Four signal strips, 0.25 mm thick and 0.7 wide, must be held as one unit 0.8 mm thick in a stacked SFP connector. With x from the cage's rear face and z from the board's top, they rise at x 2.05, 4.55, 7.05 and 9.55, turn forward at z 17.0, 15.2, 7.6 and 5.8, and leave as free spring beams at x 12.0. The unit slides in from behind. The housing around it has a roof at z 20.4 above x 12.05, rising from there at 0.5° toward the rear, with an opening from x 2.1 to 4.3, a slot about z 2.0, 1.7 mm high and reaching x 13.3, and a front wall at x 23.45 with windows of 0.45 x 0.75 mm at z 10.7 and 12.1. It must lock there, and pass the roof's push to the four board tails when the connector is pressed down. Matching strips in neighbouring units form 100 ohm pairs. It works from -55 to 85 °C; 1.5 million a year are needed.

Moulding over the strips fixes all four at once, so the wafer is PPS with 40% glass, insert moulded to the full 0.8 mm.

A stem reaches forward to x 23.4 and ends in two tapered pegs, 1.35 mm long, which locate the front in the wall's windows. A toe enters the lower slot. On top, an arm 8.0 mm long and 0.8 thick carries a 0.6 mm barb with its ramp forward. It dips on the way in and springs up into the roof's opening, and its square rear face stops the wafer backing out. A small heel behind the arm also meets the roof, so the pressing force comes down on both sides of the tails.

Windows 1.0 mm wide lie over the strips. The mould grips the metal there, and the air raises the pairs' impedance. The last 1.5 mm before the beams stays solid as their anchor. The gate is sunk 0.5 mm into the rear edge.

The part in FreeCAD (millimetres):

```python
"""Wafer A."""

from math import radians, tan
import FreeCAD as App
import Part
from FreeCAD import Vector

LENGTH = 63.25
HEIGHT = 22.55
T = 0.25
PLAY = 0.05
PORT_H = 8.95
FLOOR = 0.5  # floor of the lower port
MID = (FLOOR + HEIGHT - T) / 2  # the two ports mirror each other about this height
DECK = MID - FLOOR - PORT_H  # from there to either port
REAR = T + PLAY
BACK = REAR + PLAY
FACE_X = LENGTH - 38.4
SLOT_Z = DECK + 2.75
LEAD_IN = 0.3
PITCH = 0.8
DRAFT = 0.5
FACE_WALL = 1.4
WAFER_X, WAFER_Z, WAFER_TOP, STEM_X, STEM_H = 12.0, 0.1, 20.35, FACE_X - FACE_WALL - PLAY, 3.8
TOE_Z, TOE_L, TOE_H = 2.0, 1.2, 1.6
ARM_X, ARM_L, ARM_H, BARB_L, BARB_H = 2.2, 8.0, 0.8, 1.7, 0.6
PEG_W, PEG_H, PEG_Z = 0.35, 0.65, 0.7
PEG_L, PEG_TAPER = 1.35, 3  # the pegs enter before the beams reach their grooves
GATE_Z, GATE_SINK = 15.0, 0.5  # the gate's stub stays clear of the rear wall
AIR_W, PINCH_PITCH, ANCHOR = 1.0, 3.3, 1.5  # windows over the traces
CONTACT_T, TRACE_W, TRACE_R = 0.25, 0.7, 0.6
BEAM_Z = 0.9  # from the card's middle
TAIL_X, TAIL_PITCH = 2.05, 1.25
ROWS = [(MID + port * SLOT_Z, side) for port in (-1, 1) for side in (-1, 1)]  # (height of the card, under or over it)


def corner(row):
    """Where a trace turns from its drop into its run. Rows count upward."""
    card, side = ROWS[row]
    return TAIL_X + 2 * (len(ROWS) - 1 - row) * TAIL_PITCH, card + side * BEAM_Z


def slab(wire, width):
    """Slab from a wire in the XZ plane, half its width to either side."""
    return Part.Face(wire).translated(Vector(0, -width / 2, 0)).extrude(Vector(0, width, 0))


def polygon(points):
    """Closed wire through (x, z) points."""
    return Part.makePolygon([Vector(x, 0, z) for x, z in points + points[:1]])


def block(x, z, length, height, radius=0):
    """Block as thick as the plate, from its rear end x and about its middle height z."""
    body = Part.makeBox(length, PITCH, height, Vector(x, -PITCH / 2, z - height / 2))
    if not radius:
        return body
    edges = [e for e in body.Edges if abs(e.tangentAt(e.FirstParameter).y) > 0.99]
    return body.makeFillet(radius, edges)


def trace(x, z):
    """The part of a contact that lies in the plate: up from the board, then forward to the beam."""
    half, knee = TRACE_W / 2, TRACE_R + TRACE_W / 2
    center = Vector(x + knee, 0, z - knee)
    diagonal = Vector(-1, 0, 1).normalize()
    a = Vector(x - half, 0, WAFER_Z)
    b = Vector(x - half, 0, z - knee)
    c = Vector(x + knee, 0, z + half)
    d = Vector(WAFER_X, 0, z + half)
    e = Vector(WAFER_X, 0, z - half)
    f = Vector(x + knee, 0, z - half)
    g = Vector(x + half, 0, z - knee)
    h = Vector(x + half, 0, WAFER_Z)
    curves = [
        Part.LineSegment(a, b),
        Part.Arc(b, center + diagonal * (TRACE_R + TRACE_W), c),
        Part.LineSegment(c, d),
        Part.LineSegment(d, e),
        Part.LineSegment(e, f),
        Part.Arc(f, center + diagonal * TRACE_R, g),
        Part.LineSegment(g, h),
        Part.LineSegment(h, a),
    ]
    return slab(Part.Wire([curve.toShape() for curve in curves]), CONTACT_T)


def wafer():
    """Plate moulded over four contacts, with a stem that pegs into the housing's face, a toe below and a latch arm on top."""
    low, high = MID - STEM_H / 2, MID + STEM_H / 2
    part = slab(
        polygon([
            (BACK, WAFER_Z), (WAFER_X, WAFER_Z),
            (WAFER_X, low), (STEM_X - LEAD_IN, low), (STEM_X, low + LEAD_IN),
            (STEM_X, high - LEAD_IN), (STEM_X - LEAD_IN, high), (WAFER_X, high),
            (WAFER_X, WAFER_TOP - LEAD_IN), (WAFER_X - LEAD_IN, WAFER_TOP), (BACK, WAFER_TOP),
        ]),
        PITCH,
    )
    roots = [
        e for e in part.Edges
        if abs(e.CenterOfMass.x - WAFER_X) < PLAY and abs(e.CenterOfMass.z - MID) < STEM_H
    ]
    part = part.makeFillet(PITCH / 2, roots)
    part = part.fuse(block(WAFER_X - TOE_L, TOE_Z, 2 * TOE_L, TOE_H, LEAD_IN))
    part = part.cut(block(BACK - GATE_SINK, GATE_Z, 2 * GATE_SINK, 4 * GATE_SINK, LEAD_IN))

    # A heel behind the arm meets the drafted roof, so that the seating force comes down on both sides of the tails
    part = part.fuse(block(BACK, WAFER_TOP, ARM_X - BACK, 2 * (WAFER_X - ARM_X) * tan(radians(DRAFT))))
    part = part.cut(block(ARM_X - ARM_H, WAFER_TOP - ARM_H / 2, ARM_H, 2 * ARM_H))
    part = part.cut(block(ARM_X - ARM_H, WAFER_TOP - 1.5 * ARM_H, ARM_H + ARM_L, ARM_H, LEAD_IN))
    barb = slab(
        polygon([
            (ARM_X, WAFER_TOP), (ARM_X + BARB_L, WAFER_TOP),
            (ARM_X + BARB_H, WAFER_TOP + BARB_H), (ARM_X, WAFER_TOP + BARB_H),
        ]),
        PITCH,
    )
    part = part.fuse(barb)

    for x, z in (corner(row) for row in range(len(ROWS))):
        for k in range(1, int((z - ANCHOR) / PINCH_PITCH) + 1):
            part = part.cut(block(x - AIR_W / 2, k * PINCH_PITCH, AIR_W, AIR_W, CONTACT_T / 2))
        run = WAFER_X - ANCHOR - x - TRACE_R
        if run > AIR_W:
            part = part.cut(block(x + TRACE_R, z, run, AIR_W, CONTACT_T / 2))

    w, h = PEG_W / 2, PEG_H / 2
    inset = PEG_L * tan(radians(PEG_TAPER))
    for z in (-PEG_Z, PEG_Z):
        peg = Part.makeWedge(-w, 0, -h, inset - h, inset - w, w, PEG_L, h, h - inset, w - inset)
        peg.Placement = App.Placement(Vector(STEM_X, 0, MID + z), App.Rotation(Vector(0, 0, 1), -90))
        part = part.fuse(peg)

    for row in range(len(ROWS)):
        part = part.cut(trace(*corner(row)))
    return part.removeSplitter()


result = wafer()
Part.show(result)
```
